An electronics case is closed by two sheet metal halves. Their large side walls need tying together near the four corners, so that they neither bulge nor drum.

- The walls are parallel, 120.96 mm apart inside, and 1.52 mm thick.
- Each wall has a 4.5 mm hole on the post's axis, for an M4 x 8 screw from outside.
- Nothing else comes within 10 mm of that axis.
- One wall is fitted first. The other comes off for service, and its screws must then go back in without access to the inside.
- Load: the clamping force of the screws and the handling of a case of a few kilograms.
- Indoor use, below 60 °C.
- 120 a year.

Only the length and two threads matter here, so the post is a piece of stock bar: 9.525 mm square 6061, sawn to 120.96 mm and tapped at both ends. No turning is needed.

A square bar can be held with a spanner while the first wall's screw is tightened. After that the tight joint keeps the post from turning when the second wall goes on from outside. The section leaves 2.8 mm of metal around an M4 thread and stays inside the 10 mm of free room.

The threads are 10 mm deep. An M4 x 8 screw passes 1.52 mm of sheet and engages over about 6.5 mm, more than one and a half diameters, and it cannot reach the bottom before it clamps.

The model, in build123d:

```python
"""Case post."""

from collections import namedtuple
from build123d import *

Z = Vector(0, 0, 1)
BASE = (Align.CENTER, Align.CENTER, Align.MIN)
PITCH = {3: 0.5, 4: 0.7, 5: 0.8, 6: 1, 8: 1.25, 12: 1.75}
SHEET_T = 1.52
POST_BAR = 9.525
CASE_W = 124
Bore = namedtuple("Bore", "at along d depth kind pitch")


def blind(at, along, d, depth, pitch=None):
    """Tapped so deep, in a hole that goes two pitches further."""
    return Bore(Vector(at), Vector(along), d, depth, "blind", pitch or PITCH[d])


def tap_drill(d, pitch):
    return round(d - pitch + 0.01, 1)


def seat(at, out=Z, x=None):
    """The place at a point whose z looks along out."""
    return Plane(Vector(at), x_dir=x, z_dir=out).location


def drill(holes):
    for hole in holes:
        with Locations(seat(hole.at, hole.along)):
            Cylinder(hole.d / 2, hole.depth, align=BASE, mode=Mode.SUBTRACT)
            if hole.kind == "blind":
                Cylinder(tap_drill(hole.d, hole.pitch) / 2, hole.depth + 2 * hole.pitch, align=BASE, mode=Mode.SUBTRACT)


CASE_POST_L = CASE_W - 2 * SHEET_T


def post_holes(length):
    return [blind((0, 0, -length / 2), Z, 4, 10), blind((0, 0, length / 2), -Z, 4, 10)]


with BuildPart() as part:
    Box(POST_BAR, POST_BAR, CASE_POST_L)
    drill(post_holes(CASE_POST_L))

result = part.part
```
